A drone's camera hangs between two of these, one on each side. Each must let the user tilt the camera by hand from level to 40 degrees up, then hold it there, and keep motor vibration out of the picture.

Datum is the tilt axis and the camera's side face. The support is a flat metal web from 1 to 3.5 mm outboard of that face, with a plain 22 mm bore on the axis. The camera has two M2 holes in that side, 16 mm apart, on a line 2 mm ahead of the axis. Its shoulder screws (shoulder 3 mm across and 4 mm long, head 5 mm) tighten on the camera's case. Outboard of the web the surface is flat to 13.3 mm from the axis, but for a 4 mm counterbore centred 14.4 mm from it, whose screw head lies 0.1 mm below the surface.

The camera weighs 16 g, with its centre of mass within 5 mm of the axis, and sees shocks of ten times gravity. Use is outdoors, -10 to 40 °C. We need 3,000 a year.

Bearing, brake and damper can be one piece of rubber. Silicone stays soft at -10 °C, and compression moulding forms the groove, since the disc can be stretched out of the mould.

The groove takes the 2.5 mm web between two 1 mm rims. Its floor is 0.4 mm larger in radius than the bore, and that squeeze gives the friction. Shocks ask for about 8 mN m (1.6 N on 5 mm); I estimate over ten times that, still to be tested.

Hub and rim are 4.5 mm thick, so a 4 mm shoulder squeezes them by 0.5 mm and no metal joins the camera to the web. The shoulders sit in 2.8 mm eyes, 16 mm apart and 2 mm ahead of the axis. A curved slot runs back from each eye, and the ring between hub and rim is recessed 0.3 mm on both faces; both leave less rubber there and make the mount softer.

Two tabs on the outer rim, reaching 13.2 mm from the axis, give the fingers something to turn.

The part in build123d (millimetres):

```python
"""Damping disc. Axis z; the camera bears on z = 0, and the tabs lie on x."""

from math import cos, radians, sin
from build123d import *

SIDES = (1, -1)  # the eyes lie at +y and -y
HEAD_Y = (11, 13.5)
CAMERA_W = 20
SEAT_D = 22
DISC_SQUEEZE = 0.4
DISC_FLANGE = HEAD_Y[0] - CAMERA_W / 2
DISC_T = HEAD_Y[1] - HEAD_Y[0] + 2 * DISC_FLANGE
DISC_IN_R, DISC_OUT_R, DISC_HOLE_R, DISC_HUB_R, DISC_RIM_R, DISC_RECESS = 12, 12.2, 5, 6.8, 10.4, 0.3
TAB_R = 13.2
TAB_SPAN = 34
DISC_SLOT_R, DISC_SLOT_W, DISC_SLOT_FROM, DISC_SLOT_SPAN = 8.5, 2.2, 90, 58
CAMERA_HOLES, CAMERA_AHEAD, DISC_EYE_D = 16, 2, 2.8


def polar(r, angle):
    return r * cos(radians(angle)), r * sin(radians(angle))


seat, web = SEAT_D / 2 + DISC_SQUEEZE, DISC_T - DISC_FLANGE
with BuildPart() as disc:
    with BuildSketch(Plane.XZ):
        Polygon((DISC_HOLE_R, 0), (DISC_IN_R, 0), (DISC_IN_R, DISC_FLANGE), (seat, DISC_FLANGE), (seat, web),
                (DISC_OUT_R, web), (DISC_OUT_R, DISC_T), (DISC_HOLE_R, DISC_T), align=None)
        # A thinner diaphragm between hub and rim
        for z, turn in ((0, 0), (DISC_T, 180)):
            with Locations(((DISC_HUB_R + DISC_RIM_R) / 2, z)):
                Trapezoid(DISC_RIM_R - DISC_HUB_R, DISC_RECESS, 60, rotation=turn, align=(Align.CENTER, Align.MIN), mode=Mode.SUBTRACT)
    revolve(axis=Axis.Z)
    # Two tabs to turn it by
    for angle in (0, 180):
        ray = Vector(polar(1, angle - TAB_SPAN / 2))
        with BuildSketch(Plane((0, 0, web), x_dir=ray, z_dir=ray.cross(Vector(0, 0, 1)))):
            with Locations((seat, 0)):
                Rectangle(TAB_R - seat, DISC_FLANGE, align=(Align.MIN, Align.MIN))
        revolve(axis=Axis.Z, revolution_arc=TAB_SPAN)
    with BuildSketch():
        for start in (DISC_SLOT_FROM, 360 - DISC_SLOT_FROM - DISC_SLOT_SPAN):
            SlotArc(Edge.make_circle(DISC_SLOT_R, start_angle=start, end_angle=start + DISC_SLOT_SPAN), DISC_SLOT_W)
        with Locations([(CAMERA_AHEAD, j * CAMERA_HOLES / 2) for j in SIDES]):
            Circle(DISC_EYE_D / 2)
    extrude(amount=DISC_T, mode=Mode.SUBTRACT)

result = disc.part
```
